Needed: the last gear of a side-brush gearbox in a robot vacuum, 120,000 a year. It turns the brush at 150 rpm about a vertical axis. Heights are from the underside of the gearbox.

- Driven by an acetal pinion: 12 teeth, module 0.5, 20°, profile shift +0.3, centre distance 13.5 mm, height 2.0 to 5.4. The ratio must be 3.5.
- Above that pinion, from 5.4 to 7.9, a wheel of 10.85 mm radius turns on the same centre.
- Bearings: a 6.2 mm hole from -1.0 to 2.0 and a 3.1 mm hole in a lid from 11.1 to 13.3.
- The brush has a square socket from -12 to -3.1, which narrows upward from 4.65 to 4.5 mm. Two sprung barbs above it, 3.7 mm apart at about -2.3, must hold it, yet let the user pull it off. The brush's top, at -1.3, stops against the shaft.
- Torque 0.035 N m, 0.12 N m when hair jams it. Dust and hair are normal.

Wheel, journals and brush drive go into one PA6 moulding, since any joint between them would have to carry the jam torque. Nylon also runs well against the acetal pinion.

The wheel has 42 teeth, 3 mm wide, with a profile shift of -0.3 that keeps the 13.5 mm centres. Above it the shaft is 4.2 mm thick: the neighbouring wheel comes within 2.65 mm of the axis, so 0.55 mm stays free. A 6 mm journal runs in the case and a 2.9 mm one in the lid.

Below, a 4.4 mm square tapers slightly toward its tip, so the brush slides on easily. Between square and journal a neck, 3.6 mm across and 1.5 mm long, receives the barbs. It is also the weakest section: 120 N mm / (0.208 × 3.6³ mm³) = 12 MPa in shear, slightly more with the cored hole, which is modest for nylon. Two slides in the mould form it. A 1.6 mm cored hole from the tip keeps the thick shaft from sinking.

The model, in FreeCAD:

```python
"""Brush output gear."""

import math
import FreeCAD as App
import Part
from FreeCAD import Vector

FINE = 0.6
SEAT = 0.5
LEAD_IN = 0.35  # chamfer at both ends of the shaft
SHIFT, BACKLASH = 0.3, 0.1  # in modules
SIDE_M, SIDE_Z = 0.5, 42  # module and teeth of the wheel
SIDE_CASE_Z = 16  # the gearbox's underside above the floor; SIDE_NECK, HUB_Z and HUB_TOP count from the floor too
SIDE_CASE_H = 11.1
SIDE_OUTPUT_W = 3
SIDE_OUTPUT_AT = 2.1
SIDE_SHAFT_D = 6
SIDE_SQUARE = 4.4
SIDE_NECK = 13.2
HUB_Z = 4
HUB_TOP = 14.7


def polar(r, angle, about=Vector(0, 0, 0)):
    return about + Vector(r * math.cos(math.radians(angle)), r * math.sin(math.radians(angle)), 0)


def square(w, r, z):
    """Outline of a square with rounded corners at height z."""
    c = w / 2 - r
    centres = [Vector(c, c, z), Vector(-c, c, z), Vector(-c, -c, z), Vector(c, -c, z)]
    edges = []
    for k in range(4):
        here, following = centres[k], centres[(k + 1) % 4]
        end = 90 * (k + 1)
        edges.append(Part.makeCircle(r, here, Vector(0, 0, 1), end - 90, end))
        edges.append(Part.makeLine(polar(r, end, here), polar(r, end, following)))
    return Part.Wire(edges)


def cone(d, start, end, draft):
    """A round peg from height start to end, narrowing on its way by the draft."""
    h = abs(end - start)
    return Part.makeCone(d / 2, d / 2 - h * math.tan(math.radians(draft)), h, Vector(0, 0, start), Vector(0, 0, end - start))


def spur(module, teeth):
    """Involute teeth, 20 degrees; wheels are shifted in."""
    shift, angle = -SHIFT, math.radians(20)
    base, tip, root = module * teeth / 2 * math.cos(angle), module * (teeth / 2 + 1 + shift), module * (teeth / 2 - 1.25 + shift)
    low = max(base, root)

    def half(r):
        roll = math.acos(min(base / r, 1))
        return math.degrees((math.pi / 2 + 2 * shift * math.tan(angle) - BACKLASH) / teeth + math.tan(angle) - angle - math.tan(roll) + roll)

    edges = []
    for k in range(teeth):
        here, following = 360 * k / teeth, 360 * (k + 1) / teeth
        if root < low:
            edges.append(Part.makeLine(polar(root, here - half(low)), polar(low, here - half(low))))
        edges.append(Part.Arc(*[polar(r, here - half(r)) for r in (low, (low + tip) / 2, tip)]).toShape())
        edges.append(Part.makeLine(polar(tip, here - half(tip)), polar(tip, here + half(tip))))
        edges.append(Part.Arc(*[polar(r, here + half(r)) for r in (tip, (low + tip) / 2, low)]).toShape())
        if root < low:
            edges.append(Part.makeLine(polar(low, here + half(low)), polar(root, here + half(low))))
        edges.append(Part.makeLine(polar(root, here + half(low)), polar(root, following - half(low))))
    return Part.Face(Part.Wire(edges))


top, neck, tip = SIDE_OUTPUT_AT + SIDE_OUTPUT_W, SIDE_NECK - SIDE_CASE_Z, HUB_Z + 0.3 - SIDE_CASE_Z
hub_top, pin_top = HUB_TOP - SIDE_CASE_Z, SIDE_CASE_H + 1.6

wheel = spur(SIDE_M, SIDE_Z).extrude(Vector(0, 0, SIDE_OUTPUT_W))
wheel.translate(Vector(0, 0, SIDE_OUTPUT_AT))
collar = cone(4.2, top, SIDE_CASE_H - 0.2, FINE)
pin = Part.makeCylinder(2.9 / 2, pin_top - LEAD_IN - top, Vector(0, 0, top))
pin_end = Part.makeCone(2.9 / 2, 2.9 / 2 - LEAD_IN, LEAD_IN, Vector(0, 0, pin_top - LEAD_IN))
journal = cone(SIDE_SHAFT_D, SIDE_OUTPUT_AT, hub_top, FINE)
waist = Part.Face(square(SIDE_SQUARE - 0.8, 0.5, neck)).extrude(Vector(0, 0, hub_top - neck))

# the square seat narrows downwards and ends in the lead-in
sections = []
for z, chamfer in ((neck, 0), (tip + LEAD_IN, 0), (tip, LEAD_IN)):
    inset = (neck - z) * math.tan(math.radians(SEAT)) + chamfer
    sections.append(square(SIDE_SQUARE - 2 * inset, 0.5 - inset, z))
seat = Part.makeLoft(sections, True, True)

shaft = wheel.multiFuse([collar, pin, pin_end, journal, waist, seat])
shaft = shaft.cut(cone(1.6, tip, SIDE_OUTPUT_AT + 1, FINE))

result = shaft.removeSplitter()
Part.show(result)
```
